- Keeps the lower bearing of a lift's lead screw in its seat. When the lift stalls on its way down, the screw pulls the bearing up with 90 N.
- Datum: the screw's axis on the drive plate's top face; x right, y back.
- The 608 bearing, 22 outside and 7 wide, lies flush with that face. Its inner ring, Ø12.5, and the Ø12 screw turn.
- The drive plate is aluminium, 10 thick, and reaches x ±44, y −48 to 20.
- The carriage comes down to 3 mm above it. It covers x ±27 from y −10 to 15, and x ±44 in front of y −10.
- Rubber buffers, Ø20, stand at (±32, −28).
- The place is closed but not dust-tight.
- One per furnace: 400 a year.

There are only 3 mm between drive plate and carriage, so the retainer is a flat strip of 1.5 mm stainless 304, laser-cut and tumbled. That leaves 1.5 mm free above it.

Screw heads don't fit in that gap: an M4 button head on the strip ends 3.7 mm up. The two Ø4.5 holes are therefore 70 mm apart, which puts the heads 4 mm outside the carriage's nose. The strip becomes 82 mm long. At 28 mm wide it keeps 4 mm from the buffers.

The Ø18 bore covers 2 mm of the outer ring all round, and stays 2.7 mm clear of the turning inner ring.

The weakest section crosses the bore, where 28 − 18 = 10 mm of width is left. With the ends clamped by the screws, 62 mm apart between heads, 90 N gives 90 × 62 / 8 = 700 N mm and 700 / (10 × 1.5² / 6) = 190 MPa. That is just under the yield of 304. An aluminium strip would also bend nearly three times as far.

The model, in OpenSCAD:

```openscad
// Bearing retainer.

$fn = 96;

eps = 0.01;

function row(pitch, count) = [for (k = [0 : count - 1]) pitch * (k - (count - 1) / 2)];

clearance_m4 = 4.5;

retainer_l = 82;
retainer_w = 28;
retainer_t = 1.5;
retainer_r = 5;
retainer_bore = 18;
retainer_xs = row(70, 2);

module rounded_rectangle(l, w, r) {
    offset(r) square([l - 2 * r, w - 2 * r], center = true);
}

module bore(d, z0, z1) {
    translate([0, 0, z0 - eps]) cylinder(d = d, h = z1 - z0 + 2 * eps);
}

module holes(places, d, depth) {
    for (place = places)
        translate(place) bore(d, 0, depth);
}

difference() {
    linear_extrude(retainer_t) rounded_rectangle(retainer_l, retainer_w, retainer_r);
    bore(retainer_bore, 0, retainer_t);
    holes([for (x = retainer_xs) [x, 0, 0]], clearance_m4, retainer_t);
}
```
